Six light-coloured keys come out of a white, smooth control panel on a benchtop crimping press, and the operator should find them at a glance as one group. From the group's middle, the caps, 11.5 mm wide and 9.5 high, stand at x -23, 0 and 23 and at 14 mm above and below, and rise 1.7 mm above the panel's face; a pilot light shines through a 3.4 mm hole at x -23, 3 mm below the middle. Around them the face is free for 73 mm to the left and 67 upward, where a switch and a counter window follow; fingers with oil on them touch this piece all day indoors, and 600 are needed a year.

To make light keys stand out from a white face, I put a dark field behind them. It is self-adhesive polyester sheet, which oil does not harm, cut by laser.

At 0.5 mm thick the plate leaves 1.2 mm of each cap above it, so a key can still be felt and pressed. A plate of 1.7 mm would bury the caps.

The outline is 66 x 47 mm, with corners of 4 mm. That leaves a border of about 4 mm outside the outer keys, which ties the six together and gives the glue some width at the edge. Each opening is 0.6 mm larger than its cap, or 0.3 all round, so that a plate stuck on by hand does not pinch a key. The pilot light has its own 3.4 mm hole between the two left-hand keys.

The part in FreeCAD (millimetres):

```python
"""Keypad plate. The middle of the key group is at x = 54, y = 51; y points up the panel, and the glued back is z = 0."""

import FreeCAD as App
import Part
from FreeCAD import Vector

KEYPAD, KEYPAD_AT, KEYPAD_T, KEY_CAP, KEY_PITCH = (66, 47), (54, 51), 0.5, (11.5, 9.5), (23, 28)
KEYS = [(KEYPAD_AT[0] + i * KEY_PITCH[0], KEYPAD_AT[1] + j * KEY_PITCH[1] / 2) for j in (1, -1) for i in (-1, 0, 1)]
PILOT_AT, PILOT_HOLE = (31, 48), 3.4


def rounded_box(size, at, radius, grow=0):
    """Makes a plate-thick box centred on a point, with rounded upright edges."""
    length, width = size[0] + grow, size[1] + grow
    box = Part.makeBox(length, width, KEYPAD_T, Vector(at[0] - length / 2, at[1] - width / 2, 0))
    return box.makeFillet(radius, [e for e in box.Edges if e.BoundBox.ZLength > KEYPAD_T / 2])


def key_openings():
    openings = [rounded_box(KEY_CAP, at, 1, grow=0.6) for at in KEYS]
    pilot = Part.makeCylinder(PILOT_HOLE / 2, KEYPAD_T, Vector(*PILOT_AT, 0))
    return openings + [pilot]


plate = rounded_box(KEYPAD, KEYPAD_AT, 4)
for opening in key_openings():
    plate = plate.cut(opening)

result = plate
Part.show(result)
```
